A spray nozzle throws liquid off a spinning nylon (PA6) disc. The disc carries 18 upright vanes, and I need the ring that closes them from above and catches the incoming liquid.

Heights are from the vanes' top edges, radii from the spin axis. At their feet the vanes run from radius 22 to 39 and are 1.6 mm wide; their sides and ends lean in by 2°, so at the top they run from 22.14 to 38.86 and are 1.32 mm wide. The disc below is 80 mm in diameter, its upper face at -4. Liquid falls from a fixed 4.5 mm hole at radius 18, height +14. A fixed neck of radius 13 comes down to +6. Above +14 the fixed housing begins.

It turns at up to 12,000 rpm with 6 L/min of farm chemicals. It must sit concentric without a fixture and never come off. Two nozzles on each of 500 drones: 1,000 a year.

At 12,000 rpm the ring must be light, round and joined all the way round. I mould it in PA6, the disc's own material, so the two can be welded along the vanes' tops.

A lip 1 mm deep drops inside the vanes. Its radius grows from 22.04 mm at its end, which leads it in, to 22.14 mm at the plate, where the vanes' inner ends stand at 22.14 mm too, so that it centres itself on the vanes. With a lip of only 22 mm the ring could sit 0.14 mm off centre, and with its 11.6 g it would then pull with 0.0116 x 1,257² x 0.00014 = 2.6 N at full speed. A collar rises to +5; its inner radius is 20.8 mm at the top and 21.2 mm at the lip's lower end. The falling jet reaches out to 18 + 2.25 = 20.25 mm, so it lands inside the collar with 0.55 mm to spare, and the fixed neck clears it too. The bore widens downward, by 0.4 mm in 6: at full speed, splashes on it are driven down to the disc with 1,257² x 0.021 x 0.4 / 6 = 2,200 m/s², over 200 times gravity. If it widened upward, they would be driven up as hard, and leave over the collar's top.

The plate over the vanes is 2 mm thick. Outside the disc it slopes down and thins to 1.2 mm at 90 mm diameter. As a free ring at that radius, the rim sees 1,130 x 1,257² x 0.045² = 3.6 MPa, which is little for nylon.

The model, in CadQuery:

```python
"""Disc ring. Welded on the vanes; its lip centres it between their inner ends, and its bore widens downward, to drive splashes to the disc.

z is the spin axis and points up; the vanes' top edges lie at z = -166.
"""

import cadquery as cq

DISC_D = 80
DISC_Z = -170
VANE_H = 4
RING_D = 90
RING_BORE = 42


z = DISC_Z + VANE_H
cover_ring = (
    cq.Workplane("XZ")
    .polyline([
        (RING_BORE / 2 + 0.2, z - 1),
        (RING_BORE / 2 + 1.04, z - 1),
        (RING_BORE / 2 + 1.14, z),
        (DISC_D / 2, z),
        (RING_D / 2, z - 2),
        (RING_D / 2, z - 0.8),
        (DISC_D / 2, z + 2),
        (RING_BORE / 2 + 2, z + 2),
        (RING_BORE / 2 + 1.5, z + 5),
        (RING_BORE / 2 - 0.2, z + 5),
    ])
    .close()
    .revolve(360, (0, 0, 0), (0, 1, 0))
)

result = cover_ring
```
